The rod of a 305 mm stroke hydraulic cylinder pushes 42 kN, pulls 31.5 kN and also serves as its position scale. Distances run from its tip. A 3/4-16 UNF male end, 28.6 mm long, takes the clevis; a 25.42 mm bronze bore guides the rod. The piston bears on a shoulder at 462 mm, with a 19.5 mm bore for 18 mm and then 3/4-16 UNF thread to 501.9 mm. Beyond it, a plunger 22 mm long enters a 16 mm cushion bush. An optical reader sees 13 mm of rod, centred anywhere from 79.5 to 384.5 mm, and must know its place at once, however the rod is turned. Seals cross the marks. The shop can't laser-mark rods; it makes 300 a year.

Rings read the same from every side, so the scale is a row of them in 1 mm cells from 43 to 398 mm. They follow a 10-bit sequence in which no ten neighbouring cells repeat within this length, and the reader sees thirteen.

The rod is hard-chromed and finished to size first. An outside firm then laser-marks the rings in the chrome, dark and flush and without cutting through it, so the seals meet no edge and the steel stays covered. Rings engraved in the steel and plated full would be lost: chrome is opaque, and the optical reader would see one even mirror. The ground diameter of 25.32 mm leaves room for the chrome. The model shows the rod before plating, so it has no rings; its list of marks gives the firm the start and end of each.

Quenched and tempered 42CrMo4 yields at 690 MPa. The thinnest loaded section is the 17 mm thread relief. The piston, tightened to 130 N m, stretches it with about 40 kN; even with the whole 31.5 kN pull on top, its 227 mm² sees 315 MPa. Its corners have 1 mm radii against fatigue.

The plunger is 15.94 mm, for 0.06 mm of play, and slips through the piston's thread at assembly. Its last 6 mm taper to find the bush. Flats 22.2 mm apart behind the front thread take a spanner.

The model, in CadQuery:

```python
"""Long piston rod."""

import cadquery as cq

UNF_3_4_D = 19.05  # 3/4-16 UNF
FIT = 0.05  # a spigot or pilot is this much under its bore
ROD_D = 25.4
LONG_STROKE = 305
HEAD_T = 44.5
BARREL_EXTRA = 34.9  # the barrel is this much longer than the stroke
SPIGOT_L = 8.5
CUSHION_L, CUSHION_TAPER_L, CUSHION_TAPER = 22, 6, 0.4
CAP_CUSHION_BORE = 16
CUSHION_PLAY = 0.06
SPEAR_D = CAP_CUSHION_BORE - CUSHION_PLAY
BLOCK_L = 73
ROD_GROUND_D = ROD_D - 0.08  # 25.4 f7 once it is chromed
ROD_THREAD_L, ROD_NECK_D, ROD_NECK_L, ROD_FLATS, ROD_LEAD_L = 28.6, 23.8, 10, 22.2, 3  # NFPA small male rod end
ROD_RELIEF_D, ROD_RELIEF_W, ROD_RELIEF_R, ROD_CHAMFER = 17, 3, 1, 1.5
ROD_PROJECTION = 53  # from the reader block to the tip, fully retracted
ROD_SEAT_D, ROD_SEAT_L, ROD_SEAT_R = 19.5, 12, 0.5  # in the piston's hub
ROD_THREAD_Z = ROD_SEAT_L + ROD_LEAD_L + ROD_RELIEF_W  # from the shoulder to the piston's thread
PISTON_L = BARREL_EXTRA - 2 * SPIGOT_L
BARREL_Y = BLOCK_L + HEAD_T


def rod_shoulder(stroke):
    """From the rod's tip to the shoulder that the piston's hub bears on."""
    return ROD_PROJECTION + BARREL_Y + SPIGOT_L + stroke - CUSHION_L


def half_section(*corners):
    """The half section of a round piece, from corners (diameter, z)."""
    return cq.Workplane("XZ").polyline([(d / 2, z) for d, z in corners]).close()


stroke = LONG_STROKE

neck, relief = ROD_THREAD_L + ROD_NECK_L, ROD_THREAD_L - ROD_RELIEF_W
shoulder = rod_shoulder(stroke)
piston_thread, spear = shoulder + ROD_THREAD_Z, shoulder + CUSHION_L + PISTON_L
end, thread_d = spear + CUSHION_L, UNF_3_4_D

rod = half_section(
    (0, 0), (thread_d - 2 * ROD_CHAMFER, 0), (thread_d, ROD_CHAMFER), (thread_d, relief), (ROD_RELIEF_D, relief), (ROD_RELIEF_D, ROD_THREAD_L),
    (ROD_NECK_D, ROD_THREAD_L), (ROD_NECK_D, neck), (ROD_GROUND_D, neck + ROD_LEAD_L), (ROD_GROUND_D, shoulder),
    (ROD_SEAT_D - FIT, shoulder), (ROD_SEAT_D - FIT, shoulder + ROD_SEAT_L),
    (ROD_RELIEF_D, piston_thread - ROD_RELIEF_W), (ROD_RELIEF_D, piston_thread), (thread_d, piston_thread),
    (thread_d, spear - ROD_CHAMFER), (SPEAR_D, spear),
    (SPEAR_D, end - CUSHION_TAPER_L), (SPEAR_D - 2 * CUSHION_TAPER, end), (0, end),
).revolve(360, (0, 0, 0), (0, 1, 0))
rod = (
    rod.edges("%CIRCLE")
    .filter(lambda e: abs(e.Center().z - shoulder) < FIT and 2 * e.radius() < ROD_SEAT_D)
    .fillet(ROD_SEAT_R)
)
rod = (
    rod.edges("%CIRCLE")
    .filter(lambda e: abs(2 * e.radius() - ROD_RELIEF_D) < FIT)
    .fillet(ROD_RELIEF_R)
)

# spanner flats
flats = (
    cq.Workplane("XY", origin=(0, 0, ROD_THREAD_L))
    .rarray(ROD_FLATS + ROD_D, 1, 2, 1)
    .rect(ROD_D, ROD_D)
    .extrude(ROD_NECK_L)
)
rod = rod.cut(flats)

# the position scale is lasered dark and flush in the finished chrome, so it isn't cut here

result = rod
```
